- Runs through a hollow robot joint. It protects the cable from the motor shaft, which spins at 3200 rpm, and turns with the output so that a sensor at the rear can read the output's angle.
- Datum: its front end, which is held in the output flange by a bore of Ø20 from 0 to 11.
- Motor shaft around it: bore Ø25.4, from 13 to 169.
- At the rear, an encoder ring with a Ø20 bore begins at 170 and a 20 x 27 x 4 bearing at 173. Both must be kept from sliding forward.
- A circuit board with a 25 mm hole lies just behind the bearing; the tube should guard the cable past it.
- Inside: two cores of 2.8 and a cable of 3.5, threaded through and twisted by up to 160° either way.
- A plastic edge bush is glued into each end of the bore, 4 deep. It covers the metal's edge, and leaves the cable an opening of Ø16.2.
- Torque: bearing friction only. 300 a year.

Hardly any load, but a narrow annulus: the tube must clear a fast shaft and leave the cable as much room as it can. I start from 22.225 mm tube in 6061, which leaves 1.6 mm to the shaft all round, and a bore of 17.4 mm, wide enough for the bundle to twist freely.

Both ends are turned down to 19.97 mm. The steps do the locating. At the front the shoulder stops against the flange after 11 mm. At the rear it stands at 170 mm and stops the encoder ring, with the bearing behind it. The journals still have 1.27 mm of wall, enough for a part that carries only friction. They are bonded in place, so no screw or key has to fit in.

Overall length is 180.4 mm, which brings the end past the board's underside. The 0.03 mm of play in the seats leaves room for glue without spoiling the reading.

The model, in build123d:

```python
"""Medium centre tube. Its front end, the brief's datum, lies at z = -76, and its rear toward +z; z = 0 is the seat of the joint's gear."""

import math
from functools import cache
from build123d import *

CAP_BOSS = 12
HUB_FIT = 0.03
BRANCH_PLUG_ANGLE = 45
TUBE_PLUG_ANGLE = 225
CARRIER_T = 4
PAD_GAP = 0.4
SIGNAL_PLUG = (5, 7, 3.5)
CAP_HEAD = {3: (5.5, 2.5), 4: (7, 3), 5: (8.5, 4), 6: (10, 5), 8: (13, 6), 10: (16, 8), 12: (18, 10)}


class Joint:
    """One size of joint module. z runs along its axis from the gear's seat toward the cap."""

    def __init__(self, **sizes):
        self.__dict__.update(sizes)
        self.z_flex = -self.flange_t
        self.z_ring = self.z_flex - self.flex_t
        self.z_front = self.z_ring - self.ring_w
        self.z_inner = self.z_front - self.ring_gap
        self.z_spline = self.z_inner - self.spline_w
        self.z_out = self.z_spline - self.plate
        self.z_nose = self.z_spline - 1 - self.nose_seal[2]
        self.z_tube = self.z_nose - 2 - self.tube_seat
        self.z_stack = self.front_wall + 2 + self.turns
        self.z_abut = self.front_wall - 2
        self.z_main = self.z_abut - self.main[2]
        self.z_seal = self.z_main - 6
        self.z_boss = self.z_seal - self.shaft_seal[2]
        self.z_pilot = self.z_flex - self.pilot
        self.z_shield = self.z_stack + self.stack + self.turns + 3
        self.z_brake = self.z_shield + self.shield_t
        self.z_register = self.z_brake - 2
        self.z_encoder = self.z_brake + self.brake_h + 1
        self.z_carrier = self.z_encoder + 8
        self.z_board = self.z_carrier + CARRIER_T + PAD_GAP
        self.z_top = self.z_branch + self.top
        self.z_spacer = self.z_top - CAP_BOSS - self.cap_spacer
        self.z_rim = self.z_branch + self.rim
        self.out = self.z_branch - self.z_out
        self.board_circle = (self.motor + self.stator) / 2
        self.z_keys = (self.z_spline + self.spline_w / 2, self.z_brake + self.brake_h / 2)
        self.boss = CAP_HEAD[self.small_m][0]
        self.gauge_lead = self.motor / 2 + 1
        self.motor_plug = (1.4 * self.phase[0], 3 * self.phase[0], self.lead[2] + 4)
        self.phase_r = (self.board - self.motor_plug[0]) / 2
        self.signal_r = (self.board - SIGNAL_PLUG[0]) / 2 - 0.5


MEDIUM = Joint(  # J3: size 32 gear; the motor gives 2.7 N m at 3200 rpm
    name="Medium", barrel=168, wall=6.5, lip=154, step=72, z_branch=23, branch=138, face=102, blend=4.5, top=122, rim=50, slant=17, cap_wall=3, cap_round=9,
    shoulder=14, throat=112, ledge=122, window=(44, 39), cap_circle=138, cap_m=4, cap_spacer=90,
    gear=142, race=120, cup=80, spline=110, flange_t=6, flex_t=5, ring_w=22, ring_gap=2, spline_w=20, gear_circle=132, gear_screw=(5, 45), out_circle=97, out_screw=(6, 40), count=12,
    flange=122, plate=10, web=10, spigot=116, spigot_l=17, recess=72, radial=(6, 20), radials=12, clock=15, key_pin=(6, 12, 2.5), seal_w=8, tube=(22.225, 2.4), tube_seat=11, tube_bearing=(20, 27, 4),
    motor=102, stator=85, rotor=54, front_wall=9, turns=7, stack=26, shield_t=11, shaft_bore=25.4, cam_seat=33, rotor_seat=43.5, collar=48,
    main=(40, 52, 7), shaft_seal=(38, 55, 7), snap=(1.5, 2.3, 0.75), pilot=2.4, o_rings=((121.5, 1.5), (84, 1.5)),
    nose_seal=(30, 42, 7), bearing=(35, 47, 7), brake=70, brake_h=23, brake_circle=61, small_m=4, tracks=(20, 26), lead=(38.5, 4.2, 2.9), phase=(7.5, 2.6), key=(3, 12),
    board=104, socket_r=41, notch=(26, 36, 5), plugs={BRANCH_PLUG_ANGLE: "Large", TUBE_PLUG_ANGLE: "Small"}, ratio=160, rated=310, peak=459, speed=120)


def chamfered(points):
    """Corners (r, z), or (r, z, c) with a chamfer of c."""
    out = []
    for before, (r, z, *c), after in zip(points[-1:] + points, points, points[1:] + points[:1]):
        for other in (before, after) if c else ():
            k = c[0] / math.dist(other[:2], (r, z))
            out.append((r + (other[0] - r) * k, z + (other[1] - z) * k))
        out += [] if c else [(r, z)]
    return out


def section(points, plane=Plane.XZ):
    """A closed outline through the points: the half section of a turned piece, or the face of a plate."""
    with BuildSketch(plane) as sketch:
        with BuildLine():
            Polyline(*chamfered(points), close=True)
        make_face()
    return sketch.sketch


def centre_tube_profile(j):
    """A journal with a shoulder at each end: one for the flange, one for the encoder ring and the bearing."""
    inside, outside, journal = j.tube[0] / 2 - j.tube[1], j.tube[0] / 2, (j.tube_bearing[0] - HUB_FIT) / 2
    front, rear, end = j.z_nose - 2, j.z_encoder + 5, j.z_board + 3
    return [(inside, j.z_tube), (journal, j.z_tube, 0.3), (journal, front), (outside, front), (outside, rear), (journal, rear), (journal, end, 0.3), (inside, end)]


@cache
def centre_tube(j):
    """Guards the cable, and brings the output's angle back to the board."""
    with BuildPart() as part:
        revolve(section(centre_tube_profile(j)), Axis.Z)
    return part.part


result = centre_tube(MEDIUM)
```
